This part joins stage, limb and tilting lug of a bench microscope. Datum: optical axis; stage seat z = 0; y rearwards.

- The stage disc, 110 mm across, turns on z = 0. Its graduated rim reaches radius 58.5 and is read at 105 degrees.
- Under it a centring ring of radius 46 shifts 1 mm each way. At z = -3.75, M4 screws at 30 and 150 degrees push it against a 4 mm plunger at 270, closed by an M5 x 0.35 cap 6 mm long.
- Lug: top at z = -7.5, y 43 to 68; M4 threads at (±4.5, 60), 2.5 mm dowels at (±6.8, 65.5).
- Limb foot: on z = 0, 42 mm wide, y 72 to 93; M4 threads at (±16.5, 79) and (0, 85), dowels at (±8.5, 77).
- Tilting puts 6 N m of bending between limb and lug. At both ends of the tilt the underside meets the pillar.
- 300 a year.

The seats fix the thickness at 7.5 mm, so the freedom lies in the plan: a ring for the stage with a tongue for lug and limb. I cast it in brass in sand, since 300 a year does not repay a metal die, and mill the seats from stock left on them.

The bore is 94 mm, which gives the centring ring its 1 mm each way. The outside radius of 57.5 leaves 10.5 mm of wall at the centring screws, all of it thread. The sides are cut flat at 52 mm.

The tongue is as wide as the limb's foot and runs into the ring with 10 mm radii. The lug screws lie partly under the turning rim, so their heads sit in counterbores 3.5 mm deep, with 4 mm of metal under them. The weakest section cuts the limb's screw and dowel holes: 6,000 / 237 mm³ = 25 MPa, which is low for cast brass. The dowel holes are a press fit. The index line starts at the edge of the rim.

CAD program (build123d, mm):

```python
"""Stage bracket."""

from math import cos, radians, sin
from build123d import *

CLEAR = {1.6: 1.8, 2: 2.3, 2.5: 2.8, 3: 3.4, 4: 4.5, 5: 5.5}
SPOT = {1.6: 3.3, 2: 4.1, 2.5: 5, 3: 6, 4: 7.5, 5: 9.5}  # counterbores
TICK = 0.2  # depth of engraved ticks
BRACKET_T = 7.5
BRACKET_R, BRACKET_FLAT, BRACKET_BORE, TONGUE_W, TONGUE_Y, BRACKET_GRIP = 57.5, 52, 94, 42, 93, 4
LUG_SCREWS = [(x, 60) for x in (-4.5, 4.5)]
DOWEL_D = 2.5
LUG_DOWELS, LIMB_DOWELS = [(x, 65.5) for x in (-6.8, 6.8)], [(x, 77) for x in (-8.5, 8.5)]
RIM_R = 58.5
RIM_INDEX = 105
CENTRING_Z = -BRACKET_T / 2
CENTRING_ANGLES = (30, 150)
PLUNGER_D = 4
CAP_L = 6
LIMB_SCREWS = [(-16.5, 79), (16.5, 79), (0, 85)]
Y = Vector(0, 1, 0)
Z = Vector(0, 0, 1)
CUT = Mode.SUBTRACT


def frame(at, along, x_dir=None):
    return Plane(origin=at, x_dir=x_dir, z_dir=along).location


def polar(r, angle, z=0):
    return Vector(r * cos(radians(angle)), r * sin(radians(angle)), z)


def outline(*corners):
    """A polygon; a third number rounds that corner."""
    with BuildSketch() as sketch:
        Polygon(*[c[:2] for c in corners], align=None)
        for u, v, radius in (c for c in corners if len(c) == 3):
            fillet(sketch.vertices().sort_by_distance((u, v, 0))[0], radius)
    return sketch.sketch


def rod(d, at, along, length, mode=Mode.ADD):
    with Locations(frame(at, along)):
        Cylinder(d / 2, length, align=(Align.CENTER, Align.CENTER, Align.MIN), mode=mode)


def hole(d, at, along, depth):
    rod(d, at, along, depth, CUT)


def sunk(d, at, along, through, depth):
    """Clearance hole and counterbore for a cheese head screw."""
    hole(CLEAR[d], at, along, through)
    hole(SPOT[d], at, along, depth)


def ticks(lines):
    """Engraves a vee along each (start, end)."""
    vee = outline((0, -TICK), (2 * TICK, TICK), (-2 * TICK, TICK))
    grooves = []
    for start, end in ((Vector(a), Vector(b)) for a, b in lines):
        across = Z.cross(end - start)
        grooves.append(Solid.extrude((Plane(origin=start, x_dir=across, z_dir=across.cross(Z)) * vee).face(), end - start))
    add(grooves, mode=CUT)


INDEX_LINE = [[polar(RIM_R + r, RIM_INDEX) for r in (0, 4)]]

with BuildPart() as bracket:
    with BuildSketch() as plan:
        Circle(BRACKET_R)
        Rectangle(2 * BRACKET_FLAT, 2 * BRACKET_R, mode=Mode.INTERSECT)
        Rectangle(TONGUE_W, TONGUE_Y, align=(Align.CENTER, Align.MIN))
        fillet(plan.vertices().filter_by_position(Axis.Y, 40, BRACKET_R), 10)
        Circle(BRACKET_BORE / 2, mode=CUT)
    extrude(amount=-BRACKET_T)
    for x, y in LUG_SCREWS:
        sunk(4, (x, y, 0), -Z, BRACKET_T, BRACKET_T - BRACKET_GRIP)
    for x, y in LIMB_SCREWS:
        sunk(4, (x, y, -BRACKET_T), Z, BRACKET_T, BRACKET_T - BRACKET_GRIP)
    for at in LUG_DOWELS + LIMB_DOWELS:
        hole(DOWEL_D - 0.02, (*at, 0), -Z, BRACKET_T)
    ticks(INDEX_LINE)
    for angle in CENTRING_ANGLES:
        hole(4, polar(BRACKET_R, angle, CENTRING_Z), polar(-1, angle), 12)
    hole(PLUNGER_D, (0, -BRACKET_R, CENTRING_Z), Y, 12)
    hole(5, (0, -BRACKET_R, CENTRING_Z), Y, CAP_L + 0.5)

result = bracket.part
```
